A robot hand's links hinge on cross pins, ten in each hand and 500 a year. Each pin spans a link 16 mm wide with two 2.5 mm aluminium cheeks, reamed 2.52 mm in line. Measured from the outer face of the first cheek, the channel lies between 2.5 and 13.5 mm, and bronze bearings of 2.53 mm bore run on the pin there. The pins with the highest load have two, each 3.3 mm long and 0.05 mm from its cheek. The first cheek has a recess 4.2 mm across and 0.8 mm deep, the second one 3.3 mm across and 0.6 mm deep. Nothing may stand out of either face, because the next finger passes close by. The pin must stay still in the link while the bearings turn on it, and must not work its way out. It carries up to 490 N in short squeezes, shared between its two ends.

A plain dowel pressed through both cheeks would have to be forced through the bearings too. I press only one end. Under the head, a neck of 2.55 mm grips the first cheek's 2.52 mm hole and ends 0.05 mm short of the channel. The rest is 2.5 mm, and slides through the bearings and the far cheek.

The head is 4 mm across and 0.8 mm thick, so it lies flush. The pin is 15.4 mm long and ends level with the floor of the far recess. There a low-head M1.6 screw tightens on its end and keeps it from backing out. A slot 1 mm wide and 0.4 mm deep in the head holds the pin meanwhile.

The thread weakens that end to a ring of 2.9 mm², so half the load gives 245 / 2.9 = 84 MPa of shear. Bending asks far more. With a bearing beside each cheek, each half acts 3.8 mm from the channel's middle, and the far cheek holds the pin 6.45 mm from it. The moment is 245 x (6.45 - 3.8) = 649 N mm, which on the solid 2.5 mm section, of modulus 1.53 mm³, makes about 420 MPa. The thread ends under the middle of the far bearing. There the outer half of that bearing's load takes off 122.5 x 0.825 = 101 N mm, and the other 548 N mm on the ring, of modulus 1.28 mm³, make about 430 MPa. 42CrMo4 heat-treated to a yield point of 900 MPa takes that twice over and still turns and taps well; mild steel would bend.

The part in CadQuery (millimetres):

```python
"""Pivot pin. It is fast in a link's cheeks, and its screw tightens on its end. The top of its slotted head is at the origin."""

import cadquery as cq

PIVOT_D = 2.5
PIVOT_HEAD_D, PIVOT_HEAD_H, PIVOT_SLOT = 4, 0.8, (1, 0.4)
PIVOT_NECK_D = 2.55
PIVOT_THREAD = 1.6
PIVOT_TAP_L = 3.6
LOW_HEAD_SEAT = 0.6
PITCHES = {1.6: 0.35, 2: 0.4, 2.5: 0.45, 3: 0.5, 4: 0.7}
LINK_W = 16
CHANNEL_W = 11


def pilot(d, depth):
    """Diameter and full depth of the drill that starts a bore."""
    return round(d - PITCHES[d], 2), depth + 2 * PITCHES[d]


PIVOT_L, PIVOT_NECK_L = LINK_W - LOW_HEAD_SEAT, (LINK_W - CHANNEL_W) / 2 - 0.05
PILOT_D, PILOT_L = pilot(PIVOT_THREAD, PIVOT_TAP_L)

pivot_tap = (
    cq.Workplane("XZ")
    .polyline([
        (0, PIVOT_L),
        (PIVOT_THREAD / 2, PIVOT_L),
        (PIVOT_THREAD / 2, PIVOT_L - PIVOT_TAP_L),
        (PILOT_D / 2, PIVOT_L - PIVOT_TAP_L),
        (PILOT_D / 2, PIVOT_L - PILOT_L),
        (0, PIVOT_L - PILOT_L - 0.3 * PILOT_D),
    ])
    .close()
    .revolve(360, (0, 0), (0, 1))
)

result = (
    cq.Workplane("XY")
    .circle(PIVOT_D / 2)
    .extrude(PIVOT_L)
    .faces(">Z")
    .edges()
    .chamfer(0.1)
    .union(cq.Workplane("XY").circle(PIVOT_NECK_D / 2).extrude(PIVOT_NECK_L))
    .union(cq.Workplane("XY").circle(PIVOT_HEAD_D / 2).extrude(PIVOT_HEAD_H))
    .cut(cq.Workplane("XY").box(2 * PIVOT_HEAD_D, *PIVOT_SLOT, centered=(True, True, False)))
    .cut(pivot_tap)
)
```
